A hanging door on a TV stand would swing at the bottom, so two of these on its lower edge keep it in line without ever carrying its weight. The door's slab is 12 mm thick; centred below it runs a plastic channel, 5 mm wide inside, whose mouth is 7 mm and whose floor is 14 mm below the edge. The door may settle 1.25 mm or be set 1.5 mm higher, and a lean on its handle presses one guide sideways with about 70 N. With four to a stand, that makes 80,000 a year.

The height of the fin is the whole problem: too short and it leaves the channel when the door is raised, too long and it stands on the floor when the door settles. I end it 10.5 mm below the edge, in the middle of the channel's depth. It runs 3.5 mm deep with 3.5 mm below it, and 2 mm or more is left either way.

It is moulded in polypropylene, which slides quietly on plastic. The fin is 3.2 mm thick, so it has about 1 mm of play each side, and 32 mm long. With 70 N at its tip the root sees about 10 MPa, a third of what the material stands.

The plate is 62 x 12 x 3 mm, as wide as the door's slab, with two countersunk screws 48 mm apart beyond the fin's ends. Plate and fin are nearly equal in thickness and have 1 degree of draft.

CAD program (OpenSCAD, mm):

```openscad
/*
Door guide. A plate for the door's lower edge, with a fin that runs in the track.

It is drawn upside down: z = 0 lies against the door's edge, and z points down from there.
*/

$fn = 96;

HANDS = [-1, 1];  // toward the plate's two ends
GUIDE_L = 62;
GUIDE_W = 12;
GUIDE_T = 3;
GUIDE_PITCH = 48;
// runs 3.5 deep in the track and 3.5 clear of its floor
FIN_L = 32;
FIN_T = 3.2;
FIN_H = 7.5;
SMALL_SCREW = [3, 20];
DRAFT = 1;
eps = 0.01;

// Slot of size l by w at z = 0, narrowing upward; sink carries its flanks on below z = 0.
module drafted_slot(l, w, h, sink = 0) {
    hull()
        for (e = HANDS)
            translate([e * (l - w) / 2, 0, -sink])
                cylinder(
                    h = h + sink,
                    r1 = w / 2 + sink * tan(DRAFT),
                    r2 = w / 2 - h * tan(DRAFT)
                );
}

// Through hole with a 90 degree countersink, its mouth at z = 0.
module csk_hole(d, csk_d, depth) {
    csk_h = (csk_d - d) / 2;
    translate([0, 0, -depth - eps])
        cylinder(h = depth + 2 * eps, d = d);
    translate([0, 0, -csk_h])
        cylinder(h = csk_h + eps, r1 = d / 2, r2 = csk_d / 2 + eps);
}

module guide() {
    drafted_slot(GUIDE_L, GUIDE_W, GUIDE_T);
}

module fin() {
    translate([0, 0, GUIDE_T])
        drafted_slot(FIN_L, FIN_T, FIN_H, sink = GUIDE_T / 2);
}

difference() {
    union() {
        guide();
        fin();
    }
    for (e = HANDS)
        translate([e * GUIDE_PITCH / 2, 0, GUIDE_T])
            csk_hole(SMALL_SCREW[0] + 0.5, 2 * SMALL_SCREW[0], GUIDE_T);
}
```
